This plate carries a gearmotor on a machine frame and slides to tighten its chain. From the shaft's centre, with x outward, the frame's flat pad has four M12 threads at x −70, y ±190 and x 12, y ±150; their washers are 35 mm wide. Two screws at y ±140 push the inner edge outward. The plate must travel 24 mm out and 4 mm in. The gearmotor has a 200 × 4 mm spigot and six M10 bolts on a 230 circle, through a 15 mm flange. On some machines a bearing housing sits on the pad side, with a 120 mm spigot and six M8 screws on a 140 circle, put in from the motor side. Chain pull is 6 kN, up to 196 mm from the pad's face. We build 120 a year.

Motor and housing must share one axis, so their seats are cut in one setting: a 200 recess, 4.5 deep, and a 120 bore through it. The blank is laser-cut from thicker S235 and faced on both sides to 20.

The pull bends the plate by 6,000 × 196 = 1.18 million N mm. Across the bore and two slots about 13,600 mm³ of section modulus remains, so the stress is 87 MPa, without counting the motor's flange.

Four milled slots, 14 wide, let the plate move 24 out and 4 in past its bolts. The inner edge is straight for the push screws; the outer corners are cut off at 45°.

The M10 threads go through the full 20. The M8 screws sit in 15 mm counterbores with 7 of plate under their heads, which end half a millimetre below the recess and so clear the motor's spigot.

CAD program (CadQuery, mm):

```python
"""Motor plate."""

import cadquery as cq

MOTOR_BOLT_R = 115
MOTOR_BOLTS = 6
SPIGOT_D = 200
MOTOR_PLATE_T = 20
MOTOR_PLATE_CORNER = 10
MOTOR_PLATE_BORE = 120
RECESS_H = 4.5
MOTOR_PLATE_OUTLINE = [(-130, 220), (-28, 220), (135, 57)]
CLAMP_BOLTS, CLAMP_SLOT_W = [(-70, 190), (12, 150), (12, -150), (-70, -190)], 14
SLACK_OFF, TAKE_UP = 4, 24  # the plate's travel inward, to join the chain, and outward, as it wears
CLAMP_SLOTS, CLAMP_SLOT_L = [(x + (SLACK_OFF - TAKE_UP) / 2, y) for x, y in CLAMP_BOLTS], SLACK_OFF + TAKE_UP
HOUSING_SCREW_R = 70
HOUSING_SCREWS = 6
HOUSING_SCREW_GRIP = 7
HOUSING_COUNTERBORE = 15
CLEARANCE = {4: 4.5, 5: 5.5, 6: 6.6, 8: 9, 10: 11, 12: 13.5, 16: 17.5}


def mirrored(half):
    """The corners of an outline that is symmetric about X."""
    return [(x, -y) for x, y in half] + half[::-1]


plate = (
    cq.Workplane("XY")
    .polyline(mirrored(MOTOR_PLATE_OUTLINE))
    .close()
    .extrude(MOTOR_PLATE_T)
    .edges("|Z")
    .fillet(MOTOR_PLATE_CORNER)
    .pushPoints(CLAMP_SLOTS)
    .slot2D(CLAMP_SLOT_L + CLAMP_SLOT_W, CLAMP_SLOT_W)
    .cutThruAll()
)
plate = (
    plate.faces(">Z")
    .workplane(origin=(0, 0, MOTOR_PLATE_T))
    .cboreHole(MOTOR_PLATE_BORE, SPIGOT_D, RECESS_H)
    .polarArray(MOTOR_BOLT_R, 0, 360, MOTOR_BOLTS)
    .hole(10)
    .polarArray(HOUSING_SCREW_R, 0, 360, HOUSING_SCREWS)
    .cboreHole(CLEARANCE[8], HOUSING_COUNTERBORE, MOTOR_PLATE_T - HOUSING_SCREW_GRIP)
)

result = plate
```
